- Joins a gate valve's flat body to the customer's vacuum line; the same piece serves both ports. Datum: its outer face and axis.
- Outer end: standard CF40 to ISO 3669, 70 mm across, six M6 on 58.7 mm, gasket recess 48.3 mm, knife edge on 41.9 mm and 0.65 mm below the face. The joint must allow a helium test.
- Body wall: outer face 11.5 mm behind the datum, inner face 14 mm behind, with a 49 mm hole. The body lies behind all six bolts.
- On one port, the gate's 39 x 3 mm rubber ring presses on the flange's inner end, level with the wall's inner face. The force is 540 N on a 42 mm mean diameter.
- Straight clear bore of at least 34 mm.
- 1e-10 mbar inside, 200 °C bake.
- Quantity: 800 a year.

Only 11.5 mm lies between the port face and the body, so an ordinary 13 mm CF flange does not fit. I make the rim 7.5 mm thick and tap the M6 holes through it, which gives 7.5 / 6 = 1.25 diameters of thread. The 4 mm left behind it is too little for a 5.2 mm nut. Customers' bolts must be short enough not to reach the body.

The part is turned from 304L and vacuum brazed. The knife edge is cut after brazing. Two grooves across the face, 0.4 mm deep, let helium reach the gasket.

The neck is 52 mm across, which stays 0.35 mm clear of the bolt holes. A 48.9 mm spigot enters the wall with 0.05 mm all round for filler.

The spigot's end is also the gate's seat. With a 38 mm bore it is flat from 38 to 47.7 mm, and the ring covers 39 to 45 mm. A 0.6 mm chamfer round the end keeps filler off the seat.

The part in build123d (millimetres):

```python
"""Port flange."""

from math import cos, radians, sin, tan
from build123d import *

BRAZE = 0.1  # brazed and welded seats, off the inner piece
EDGE = 0.4
CF_D, CF_T, CF_BACK_CHAMFER, CF_CIRCLE, CF_HOLES = 70, 7.5, 1.5, 58.7, 6
CF_RECESS_D, CF_FLOOR, KNIFE_D, KNIFE_DEPTH, KNIFE_FLANK = 48.3, 1.2, 41.9, 0.65, 20
BORE, PORT_FACE, PORT_NECK_D = 38, 22.5, 52
CF_LEAK_W, CF_LEAK_DEPTH = 1.5, 0.4  # two grooves for the helium test
PORT_SPIGOT_D, BRAZE_STOP = 49, 0.6  # its end is the seat, and a chamfer keeps the filler below it
CASE_T = 22
CAVITY_T = 17
SEAT_Y = -CAVITY_T / 2


def polar(a, length, angle):
    return a[0] + length * cos(radians(angle)), a[1] + length * sin(radians(angle))


DOWN = (Align.CENTER, Align.CENTER, Align.MAX)


def ring_of(circle, count, start=0):
    return [polar((0, 0), circle / 2, start + 360 * k / count) for k in range(count)]


def half_section(points):
    """The face to revolve about z, from pairs of diameter and height."""
    with BuildSketch(Plane.XZ) as section:
        Polygon(*[(d / 2, z) for d, z in points], align=None)
    return section.sketch


KNIFE_ROOT = KNIFE_DEPTH + (CF_RECESS_D - KNIFE_D) / 2 * tan(radians(KNIFE_FLANK))
KNIFE = [(CF_RECESS_D, 0), (CF_RECESS_D, -KNIFE_ROOT), (KNIFE_D, -KNIFE_DEPTH), (KNIFE_D, -CF_FLOOR), (BORE, -CF_FLOOR)]
PORT_L, PORT_SHOULDER = PORT_FACE + SEAT_Y, PORT_FACE - CASE_T / 2
PORT_BACK = [(PORT_SPIGOT_D - BRAZE - 2 * BRAZE_STOP, -PORT_L), (PORT_SPIGOT_D - BRAZE, BRAZE_STOP - PORT_L), (PORT_SPIGOT_D - BRAZE, -PORT_SHOULDER),
             (PORT_NECK_D, -PORT_SHOULDER), (PORT_NECK_D, -CF_T), (CF_D - 2 * CF_BACK_CHAMFER, -CF_T), (CF_D, CF_BACK_CHAMFER - CF_T)]
PORT_RIM = [(CF_D, -EDGE), (CF_D - 2 * EDGE, 0)]

with BuildPart() as flange:
    revolve(half_section(KNIFE + [(BORE, -PORT_L)] + PORT_BACK + PORT_RIM))
    Box(CF_LEAK_W, CF_D, CF_LEAK_DEPTH, align=DOWN, mode=Mode.SUBTRACT)
    with Locations(*ring_of(CF_CIRCLE, CF_HOLES)):
        Hole(6 / 2)

result = flange.part
```
